- A small threaded anchor for one M5 screw, joined for good to thin or hollow steel pieces of a machine. There are 21 in each: 840 a year.
- Sixteen sit at the panels' corners, against steel tubes: fourteen in a corner between two, two along one. The screw's axis is 15 mm from each tube. It holds a 2 mm sheet panel, M5 × 8, from outside.
- Four sit inside sheet-metal button boxes, 15 mm from the axis to the end wall; a side wall is 18 mm away. M5 × 16 screws come through a 10 mm bar.
- One sits on the 10 mm wide side of a strip tube, again 15 mm from the axis. Its M5 × 30 screw comes through a 20 mm plate.
- Load: the largest panel weighs 5.7 kg on four anchors, 14 N each.
- Panels come off for service. Dry indoor air.

One piece has to serve three places, and in all of them the screw is 15 mm from the wall that carries it. A 30 mm square with its hole in the middle and its corners cut off fits every one. It can be laid in any corner either way up and either way round, so the welder can't turn it wrongly. He still has to set its depth, 2 mm behind the tubes' faces for a flush panel, and its place along the wall where no corner gives it. For both he screws it to a narrow gauge bar with the screws' spacing. At the panels the bar lies on the tubes' faces, with a 2 mm spacer between it and each square.

A sharp corner would meet the weld seam between two tubes. On a seam with 4 mm legs the square would stop about 2 mm short of each tube, and the panel's 5.5 mm hole gives an M5 screw only 0.25 mm to each side. So all four corners are cut off at 45°, 6 mm along each edge. The cut clears that seam by 1.4 mm and leaves 18 mm of each edge to weld.

The load is only 14 N, so the thread sets the thickness. In 5 mm an M5 screw has six turns. A panel screw has 8 − 2 = 6 mm left behind the sheet and fills them all, and so does the box screw with 16 − 10 = 6 mm. The strip tube's longer screw simply passes through.

The squares are laser-cut from S235 plate and tapped. At 840 a year they nest closely on a sheet and need no tool. S235 welds to tube and sheet alike.

The model, in CadQuery:

```python
"""Panel tab."""

import cadquery as cq

TAB, TAB_T = 30, 5
CORNER = 6  # cut off along each edge, to clear the weld seam between two tubes

result = (
    cq.Workplane("XY")
    .rect(TAB, TAB)
    .extrude(TAB_T)
    .edges("|Z")
    .chamfer(CORNER)
    .faces(">Z")
    .workplane()
    .hole(5)
)
```
